In a hand pump, this piece is pushed up by a pin on the lever and presses oil at 104 MPa. Heights are taken from the pin's centre with the lever closed. The pin is 9.95 mm thick and drops 16.5 mm as the lever opens; on its arc it strays from 0.7 mm on one side of the pump's axis to 1.05 on the other. A bronze sleeve with a 6.5 mm bore guides the piece from 13.5 to 37.8, and its seal lies above that, up to 42.2. The pump chamber, 7.5 mm wide, ends in a flat floor at 61.5, which must stop the lever. The body's underside is at 12.5, a fixed lug stands 9 mm from the axis, and the lever's cheeks are 22 mm apart. 3,000 pumps are built a year.

At 6.47 mm the plunger runs in its sleeve with 0.03 mm of play and carries 3.45 kN. The pin moves on an arc, so the head has a slot, 13 x 10.1 mm, that gives it 1.5 mm to either side. Nearly 5 mm of steel above the slot take the push.

Friction in the slot bends the plunger. At a coefficient of 0.1 it is 345 N, and with the lever open it acts at the slot's top, 25 mm below the sleeve: 8.6 Nm, or about 325 MPa. In mid-stroke, with the pin off the axis, it is a little more. So I use 42CrMo4, hardened to 52 HRC and ground, and the slot must be greased.

The head is 16 mm across and ends at 10, which leaves 2.5 mm to the body when the nose meets the chamber's floor. Fully drawn out, the full diameter still stands 1.3 mm past the seal's room. The nose tapers to 5.5 mm to enter the seal unharmed, and the shank has R0.8 at the head.

CAD program (CadQuery, mm):

```python
"""Plunger. The middle of its eye is the origin."""

import cadquery as cq

ROOT_R = 0.8
PUMP_PIN = (197.3, -40.5)
PUMP_D = 6.5
PUMP_TOP = 21
PLUNGER_HEAD_D = 16
PLUNGER_HEAD = (-8, 10)
PLUNGER_D, PLUNGER_L = PUMP_D - 0.03, PUMP_TOP - PUMP_PIN[1]
PLUNGER_NOSE_D = 5.5
PLUNGER_NOSE_L = 1.5
EYE_L = 13
EYE_W = 10.1


def turned(steps):
    """A solid of revolution through the corners (diameter, place along the axis)."""
    return (
        cq.Workplane("XZ")
        .polyline([(d / 2, at) for d, at in steps])
        .close()
        .revolve(360, (0, 0, 0), (0, 1, 0))
    )


low, high = PLUNGER_HEAD
plunger = turned([(0, low), (PLUNGER_HEAD_D - 2, low), (PLUNGER_HEAD_D, low + 1), (PLUNGER_HEAD_D, high - 0.5), (PLUNGER_HEAD_D - 1, high), (PLUNGER_D, high),
                  (PLUNGER_D, PLUNGER_L - PLUNGER_NOSE_L), (PLUNGER_NOSE_D, PLUNGER_L), (0, PLUNGER_L)])
plunger = plunger.edges(
    cq.selectors.BoxSelector(
        (-PLUNGER_D, -PLUNGER_D, high - 0.1), (PLUNGER_D, PLUNGER_D, high + 0.1), boundingbox=True
    )
).fillet(ROOT_R)
eye = cq.Workplane("XZ").slot2D(EYE_L, EYE_W).extrude(PLUNGER_HEAD_D, both=True)

result = plunger.cut(eye)
```
